A sliding bevel is locked by a bolt through the nose of its wooden stock. This plate lies under the bolt head, spreads its load and stops the bolt from turning. Measured from the bolt axis:

- Nose: 27 mm wide, with its tip 9 mm in front of the axis and rounded to 13.5 mm radius. The plate must cover it and finish flush with its edges.
- A shoulder across the stock, 21 mm behind the axis, ends the plate's seat. A pin in the wood's pivot hole locates the plate while it is fixed. The seat's depth will be cut to suit.
- Hole in the wood below: 8 mm, round.
- Bolt: 13 mm head; below it a square neck, 7.8 mm across flats, 1.6 long, with 1 mm corner radii. The neck must not touch the wood.
- Loads: 1,000 N from the head and 1 N m from the neck.
- Damp workshops; visible, so no screw heads.
- Quantity: 20,000 a year.

Under the head alone the wood would see 1,000 N on about 82 mm², or 12 MPa across the grain. A metal plate over the whole nose offers 669 mm². I choose C260 brass, which does not rust and blanks cleanly.

The plate is 1.8 mm thick, so the 1.6 mm neck ends 0.2 mm short of the wood. The hole is 8 mm square, 0.2 over the neck, with the same 1 mm corners, which also spare the punch. The neck turns against four contacts about 2.8 mm off centre, so 1 N m puts 1,000 / (4 × 2.8) = 89 N on each.

The outline is a D, 30 mm long, whose straight end butts against the shoulder. With epoxy below, the plate cannot turn and needs no screws. It is pierced and blanked from strip, oversize round the nose and sides, bonded, then dressed flush with the wood. Only the straight end must be blanked to size, 21 mm from the hole's centre: it cannot be dressed once it is against the shoulder, and any excess there would keep the plate from going down over the pin.

The part in FreeCAD (millimetres):

```python
"""Rear plate."""

import FreeCAD as App
import Part
from FreeCAD import Vector

STOCK_W = 27
NOSE_X = -9
NOSE_R = STOCK_W / 2
PIVOT_HOLE = 8  # round hole in the wood below
PLATE_T = 1.8
PIVOT_PLATE_L = 30
KEY_HOLE, KEY_R = PIVOT_HOLE, 1  # square hole in the rear plate


def nose_outline(length):
    """The stock's plan from its round nose back, with the pivot at the origin."""
    nose_right = Vector(NOSE_X + NOSE_R, -STOCK_W / 2, 0)
    back_right = Vector(NOSE_X + length, -STOCK_W / 2, 0)
    back_left = Vector(NOSE_X + length, STOCK_W / 2, 0)
    nose_left = Vector(NOSE_X + NOSE_R, STOCK_W / 2, 0)
    sides = Part.makePolygon([nose_right, back_right, back_left, nose_left])
    nose = Part.Arc(nose_left, Vector(NOSE_X, 0, 0), nose_right).toShape()
    return Part.Wire(sides.Edges + [nose])


key = Part.makeBox(
    KEY_HOLE, KEY_HOLE, PLATE_T, Vector(-KEY_HOLE / 2, -KEY_HOLE / 2, 0)
)
upright = [
    e for e in key.Edges if abs(e.Vertexes[0].Z - e.Vertexes[1].Z) > PLATE_T / 2
]
key = key.makeFillet(KEY_R, upright)

plate = Part.Face(nose_outline(PIVOT_PLATE_L)).extrude(Vector(0, 0, PLATE_T)).cut(key)

result = plate
Part.show(result)
```
